The ingot of our crystal puller is drawn up into a double-walled, water-cooled tube, which is lifted off the furnace with the ingot inside. Design the ring at the tube's lower end.

All of this is round the pull axis. Above, two skins stand on the ring: the inner one is 400 mm inside and 412 outside, the outer one 462 inside and 470 outside. Between them is water at up to 4 bar, which stands directly on the ring.

Below, the ring sits on a flat cover with a 400 mm opening. An O-ring of 415 mm inside diameter and 7 mm cord lies in the cover; it is rubber and must stay cool. Three upright pins of 24 mm on a 535 mm circle lead the tube down onto it.

Tube, head and ingot weigh about 2 t. Inside it is at 20 mbar or vented with argon. Ingots up to 300 mm pass through. 200 a year.

This is a plain ring, and its flat underside is the sealing face. The groove is in the cover, so no seal is carried along when the tube is swung about.

The bore is 400 mm, flush with the inner skin. Outside it is 510 mm, which leaves 0.5 mm to each guide pin: enough to slide down, and close enough to land on the seal. It also leaves a ledge of 20 mm outside the outer skin for its weld.

The O-ring lies at 415 to 429 mm diameter, right under the water space, which begins at 412 mm. Only the ring's 25 mm of steel separates them, so the seal is cooled through it. A much thicker ring would cool it less well; a much thinner one would warp more under the two circular welds.

304L welds to both skins and does not rust in the water. The ring is turned from a rolled ring, which wastes far less steel than cutting a 400 mm hole out of plate.

The part in CadQuery (millimetres):

```python
"""Tube foot."""

import cadquery as cq

THROAT = 400  # bore of the tube and of the cover's opening
TUBE_FOOT_T = 25

outside = 510
inside = THROAT
length = TUBE_FOOT_T

result = cq.Workplane("XY").circle(outside / 2).circle(inside / 2).extrude(length)
```
